On a teaching robot, a shelf with a depth camera stands above the deck. This part holds up the shelf's front end. Measure x from the centre plane, y rearward from the sprocket axis and z from the floor, in mm.

Requirements:
- Deck top at z 84, with M3 threads at x ±30, y -16.
- Shelf underside at z 108.5; M3 screws come down through it at x ±30, y -0.5, and need threads here.
- The shelf is 68 wide and its front edge is at y -5. The deck screws must stay within reach with the shelf in place.
- A hand may press down with 10 N; the camera adds 0.5 N.
- Indoor use, 2,000 a year.

Both neighbours are flat and 24.5 mm apart, so a bent strip joins them: 1.5 mm 5052, laser-cut, bent and anodised, 70 wide, which is 1 mm more than the shelf on each side.

The toe points forward and the ledge rearward. That puts the deck screws at y -16, 11 mm ahead of the shelf's edge, where a key reaches them from above. A 5 mm bevel leads from the upright to the ledge. The ledge has 4.2 holes for clinch nuts, as 1.5 mm of sheet is too thin for an M3 thread. Their centres are 5 mm from the ledge's side edges, and an M3 clinch nut needs 4.8. A strip only as wide as the shelf, 68, would leave 4 mm, 0.8 too little, so the edge would bulge and grip the nut less.

An arch 52 wide and 3.8 high leaves two feet, each 9 wide, at the screws. With 10.5 N from hand and camera on the ledge screws, 10 mm behind the upright, the feet share 105 N mm. Two sections of 9 x 1.5 take that at 16 MPa.

The part in CadQuery (millimetres):

```python
"""Front support."""

import cadquery as cq

SIDES = (1, -1)


def both_sides(*points):
    return [(side * x, *rest) for x, *rest in points for side in SIDES]


SHEET = 1.5
M3_CLEAR = 3.4
CLINCH_HOLE = 4.2
DECK_Z = 84
SUPPORT_X = 35  # half the strip's width; leaves 5 mm from the clinch nuts' centres to the ledge's side edges
SHELF_Z = 110
CANOPY_SCREW_X = 30
FOOT_WIDTH, FOOT_ARCH = 9, 3.8
FRONT_Y, FRONT_TOE, FRONT_BEVEL, FRONT_LEDGE = -10.5, -20.5, 5, 6
FRONT_TOP = SHELF_Z - 1.5 * SHEET
FRONT_LINE = [(FRONT_TOE, DECK_Z + SHEET / 2), (FRONT_Y, DECK_Z + SHEET / 2), (FRONT_Y, FRONT_TOP - FRONT_BEVEL), (FRONT_Y + FRONT_BEVEL, FRONT_TOP), (FRONT_LEDGE, FRONT_TOP)]
FRONT_ARROW = [(0, 95), (2.2, 98), (-2.2, 98)]
FRONT_FEET, SHELF_SCREWS = (both_sides((CANOPY_SCREW_X, y)) for y in (-16, -0.5))


def section(line, thickness):
    """A strip bent along its middle line, seen end-on."""
    points = [complex(*p) for p in line]
    ways = [(b - a) / abs(b - a) for a, b in zip(points, points[1:])]
    turns = list(zip(ways[:1] + ways, ways + ways[-1:]))
    mitres = [0.5j * thickness * (a + b) / (1 + (b / a).real) for a, b in turns]
    left, right = ([((p + side * m).real, (p + side * m).imag) for p, m in zip(points, mitres)] for side in SIDES)
    strip = cq.Sketch().polygon([*right, *reversed(left), right[0]])
    for (a, b), *corners in list(zip(turns, left, right))[1:-1]:
        inside, outside = corners if (b / a).imag > 0 else corners[::-1]
        strip = strip.vertices(cq.NearestToPointSelector((*inside, 0))).fillet(thickness).reset()
        strip = strip.vertices(cq.NearestToPointSelector((*outside, 0))).fillet(2 * thickness).reset()
    return strip


def between_feet():
    """What is cut from a support's lower edge, so that it stands on two feet."""
    return (
        cq.Workplane("XY", origin=(0, 0, DECK_Z))
        .box(2 * (SUPPORT_X - FOOT_WIDTH), -2 * FRONT_TOE, 2 * FOOT_ARCH)
        .edges("|Y")
        .fillet(0.75)
    )


arrow = (
    cq.Workplane("XZ", origin=(0, FRONT_Y, 0))
    .polyline(FRONT_ARROW)
    .close()
    .extrude(SHEET, both=True)
)

support = (
    cq.Workplane("YZ", origin=(-SUPPORT_X, 0, 0))
    .placeSketch(section(FRONT_LINE, SHEET))
    .extrude(2 * SUPPORT_X)
    .cut(between_feet())
    .edges("|Z")
    .edges("<Y")
    .fillet(3.5)
    .cut(arrow)
    .copyWorkplane(cq.Workplane("XY", origin=(0, 0, DECK_Z + SHEET)))
    .pushPoints(FRONT_FEET)
    .hole(M3_CLEAR, SHEET)
    .copyWorkplane(cq.Workplane("XY", origin=(0, 0, SHELF_Z - SHEET)))
    .pushPoints(SHELF_SCREWS)
    .hole(CLINCH_HOLE, SHEET)
)

result = support
```
